This is the top layer of a small three-layer steering servo, from z = 23 to z = 30. Measure from the output axis at the servo's underside, with x toward the rear.
- Outline as the layer below: x from -10 to 20, y ±10, with ribbed sides. At the seam that layer is open inside from x = -7.4 to 18.8 and y ±6.8, but for 4.2 mm screw sleeves in its corners.
- Four 1.7 x 22 mm screws pass down at x = -6.2 and 17.8, y = ±5.5. Their heads, 3.2 mm across and 1.4 mm high, must not stand proud.
- The motor, 8 mm across, stands at x = 14.75 and ends at z = 27.2; its two solder tags, at y = ±2.35, rise 1 mm higher. Steady its top and keep it from rising.
- The circuit board's top is at z = 21.8. Hold it down near its long edges.
- A rubber grommet with a neck 3.8 mm wide and 2.8 mm high leaves at the middle of the front, on the seam. Its flanges are 5 mm wide, and 4.6 mm high outside the wall and 3.6 mm inside.
- A free-turning block sits on top, on the output axis. Its bore is 4.4 mm wide and 3.2 mm long, and must run 0.2 mm above the case, under a 5 mm washer and a 2 x 6 mm screw.

Yearly need: 20,000.

The cap closes the case and also clamps what lies inside, so no clips or glue are needed. It is moulded in ABS, with 1.2 mm walls, a 1.5 mm ceiling and ribbed sides whose pockets open at the seam.

Three ribs from the ceiling and the rear wall steady the top 1.5 mm of the motor, and a small post stops 0.05 mm above it. Two pads reach down to the board. They also enter the layer below with about 0.1 mm of clearance on each side, which centres the cap across its width before the screws go in. Along its length the motor places it, between the front rib and the rear wall.

The free block turns on a spigot 4.2 mm across and 3.5 mm high. That is the bore's 3.2 mm, plus 0.2 mm below and 0.1 mm of play under the washer, so tightening the screw doesn't clamp the block. The block runs on a step round the spigot's foot, 6 mm across and 0.2 mm high. With a plain spigot nothing would hold the block up: it would sink the 0.2 mm and rub on the case. A short boss under the ceiling gives the screw a pilot 6 mm deep.

The screw heads sink 1.5 mm, just below the surface. The grommet's notch opens at the seam, so the lead drops in sideways.

The part in build123d (millimetres):

```python
"""Servo cap."""

import math
from collections import namedtuple
from build123d import *

CELL = 10
WALL = 1.5
EDGE = 0.5
DRAFT = 0.5
INSIDE_ROUND = 0.7
RIB = 1.3
SCREW_PILOT = 1.6
EAST = (1, 0, 0)
DOWN = (0, 0, -1)
UP = (0, 0, 1)
SIDES = (-1, 1)
Stage = namedtuple("Stage", "module pinion wheel pinion_shift wheel_shift")
SERVO_FRONT, SERVO_REAR, SERVO_HALF = -10, 20, 10
SERVO_SEAMS, SERVO_HEIGHT = (12, 23), 30
SERVO_WALL, SERVO_FLOOR = 1.2, 1.5
SIDE_POCKET, FRONT_POCKET, SERVO_RIM, FRONT_RIM = 2, 1.4, 1.6, 2.6
SERVO_ROOM = (SERVO_FRONT + FRONT_POCKET + SERVO_WALL, SERVO_REAR - SERVO_WALL, SERVO_HALF - SIDE_POCKET - SERVO_WALL)
RIM_NOTCH = (-6, -1.5)
SERVO_SCREWS = [(x, side * 5.5) for x in (-6.2, 17.8) for side in SIDES]
CASE_CLEAR = 2
CASE_SINK = 3.5
CASE_SLEEVE = 4.2
CASE_SEAT = 28.5
SERVO_STAGES = (Stage(0.25, 9, 49, 0.4, -0.4), Stage(0.3, 9, 41, 0.35, -0.35), Stage(0.3, 13, 37, 0.35, -0.35), Stage(0.4, 9, 28, 0.4, -0.14))
FIRST_CENTRES, PIN_X = (stage.module * (stage.pinion + stage.wheel) / 2 for stage in SERVO_STAGES[:2])
SERVO_MOTOR_X = PIN_X + FIRST_CENTRES
SERVO_MOTOR = 8
SERVO_MOTOR_Z = (15.2, 27.2)
SERVO_BOARD_Z = 21
SERVO_BOARD_THICK = 0.8
SPIGOT = 4.2
SPIGOT_HEIGHT = 3.5
IDLER_STEP, IDLER_GAP = 6, 0.2  # the step that keeps the idler block clear of the case
GROMMET = (5, 4.6)


def lean(depth, angle=DRAFT):
    return abs(depth) * math.tan(math.radians(angle))


def level(x, y, z0, z1):
    return Plane((x, y, z0), x_dir=EAST, z_dir=UP if z1 > z0 else DOWN)


def pad(x0, x1, y0, y1, z0, z1, mode=Mode.ADD, taper=DRAFT, r=0):
    """A rectangle drawn at z0 and extruded to z1; draft narrows it on the way."""
    with BuildSketch(level((x0 + x1) / 2, (y0 + y1) / 2, z0, z1)) as outline:
        if r:
            RectangleRounded(abs(x1 - x0), abs(y1 - y0), r)
        else:
            Rectangle(abs(x1 - x0), abs(y1 - y0))
    return extrude(outline.sketch, abs(z1 - z0), taper=taper, mode=mode)


def pocket(x0, x1, y0, y1, z0, z1, taper=0, r=0):
    return pad(x0, x1, y0, y1, z0, z1, Mode.SUBTRACT, taper, r)


def below_mouth(room, mouth):
    """The edges of a room that become inside corners."""
    return [edge for edge in room.edges() if abs(edge.center().Z - mouth) > 0.01]


def rounded_pocket(x0, x1, y0, y1, mouth, floor, r=INSIDE_ROUND, taper=DRAFT):
    """A drafted pocket with round inside corners."""
    with BuildPart() as room:
        pad(x0, x1, y0, y1, mouth, floor, taper=taper)
        fillet(below_mouth(room, mouth), r)
    add(room.part, mode=Mode.SUBTRACT)


def post(x, y, d, z0, z1, mode=Mode.ADD, taper=DRAFT):
    """A circle drawn at z0 and extruded to z1."""
    with BuildSketch(level(x, y, z0, z1)) as outline:
        Circle(d / 2)
    return extrude(outline.sketch, abs(z1 - z0), taper=taper, mode=mode)


def hole(x, y, d, z0, z1, taper=0):
    return post(x, y, d, z0, z1, Mode.SUBTRACT, taper)


def rounded_box(x0, x1, y0, y1, z0, z1):
    with BuildPart() as box:
        pad(x0, x1, y0, y1, z0, z1, taper=0)
        fillet(box.edges(), EDGE)
    return box.part


def servo_layer(z0, z1, rows):
    """One layer of the ribbed case; rows are the heights of its pockets."""
    add(rounded_box(SERVO_FRONT, SERVO_REAR, -SERVO_HALF, SERVO_HALF, 0, SERVO_HEIGHT))
    pad(SERVO_FRONT - 1, SERVO_REAR + 1, -SERVO_HALF - 1, SERVO_HALF + 1, z0, z1, Mode.INTERSECT, taper=0)
    columns = ((SERVO_FRONT + FRONT_RIM, -RIB / 2), (RIB / 2, CELL - RIB / 2), (CELL + RIB / 2, SERVO_REAR - SERVO_RIM))
    for low, high in rows:
        for side in SIDES:
            for x0, x1 in columns:
                pocket(x0, x1, side * SERVO_HALF, side * (SERVO_HALF - SIDE_POCKET), low, high)
            pocket(SERVO_FRONT, SERVO_FRONT + FRONT_POCKET, side * RIB / 2, side * (SERVO_HALF - SERVO_RIM), low, high)


def front_notch(y0, y1, z0, z1):
    pocket(SERVO_FRONT, SERVO_FRONT + FRONT_POCKET, y0, y1, z0, z1)


def servo_room(mouth, floor, boss):
    """The room inside a layer, with a screw boss in each corner."""
    x0, x1, half = SERVO_ROOM
    rounded_pocket(x0, x1, -half, half, mouth, floor, SERVO_WALL / 2)
    for x, y in SERVO_SCREWS:
        post(x, y, boss, floor, mouth)


CAP_CEILING = SERVO_HEIGHT - SERVO_FLOOR

low, half = SERVO_SEAMS[1], SERVO_ROOM[2]
with BuildPart() as cap:
    servo_layer(low, SERVO_HEIGHT, [(low, SERVO_HEIGHT - SERVO_RIM)])
    front_notch(-RIB, RIB, low, SERVO_HEIGHT - SERVO_RIM)
    front_notch(*RIM_NOTCH, SERVO_HEIGHT - SERVO_RIM, SERVO_HEIGHT)
    servo_room(low, CAP_CEILING, CASE_SLEEVE)
    # Three ribs and the rear wall steady the top of the motor; the side ribs run into the rear sleeves
    steady = SERVO_MOTOR_Z[1] - WALL
    pad(SERVO_MOTOR_X, SERVO_MOTOR_X + 2 * RIB, -half - EDGE, half + EDGE, CAP_CEILING, steady, taper=0)
    pad(SERVO_MOTOR_X - SERVO_MOTOR / 2 - SERVO_WALL, SERVO_MOTOR_X, -RIB / 2, RIB / 2, CAP_CEILING, steady, taper=0)
    hole(SERVO_MOTOR_X, 0, SERVO_MOTOR + 2 * lean(CAP_CEILING - low), low, CAP_CEILING, DRAFT)
    pocket(SERVO_FRONT, SERVO_ROOM[0] + 0.1, -GROMMET[0] / 2 + 0.6, GROMMET[0] / 2 - 0.6, low, low + GROMMET[1] - 1.8)
    # Spigot for the idler block, and the step it runs on; pads that locate the cap and hold board and motor down
    post(0, 0, SPIGOT, SERVO_HEIGHT, SERVO_HEIGHT + SPIGOT_HEIGHT)
    post(0, 0, IDLER_STEP, SERVO_HEIGHT, SERVO_HEIGHT + IDLER_GAP)
    post(0, 0, SPIGOT, CAP_CEILING, CAP_CEILING - 1)
    hole(0, 0, SCREW_PILOT, SERVO_HEIGHT + SPIGOT_HEIGHT, CAP_CEILING - 1)
    for side in SIDES:
        pad(CELL / 2 - 1, CELL / 2 + 2, side * (half - 1.3), side * (half - 0.05), CAP_CEILING, SERVO_BOARD_Z + SERVO_BOARD_THICK)
        pad(CELL / 2 - 1, CELL / 2 + 2, side * (half - EDGE), side * (half + EDGE), CAP_CEILING, low)
    post(SERVO_MOTOR_X, 0, 2.2, CAP_CEILING, SERVO_MOTOR_Z[1] + 0.05, taper=0)
    for x, y in SERVO_SCREWS:
        hole(x, y, CASE_CLEAR, low, SERVO_HEIGHT, DRAFT)
        hole(x, y, CASE_SINK, SERVO_HEIGHT, CASE_SEAT)
        if x > 0:
            pocket(x, SERVO_REAR, y - CASE_SINK / 2, y + CASE_SINK / 2, SERVO_HEIGHT, CASE_SEAT)

result = cap.part
```
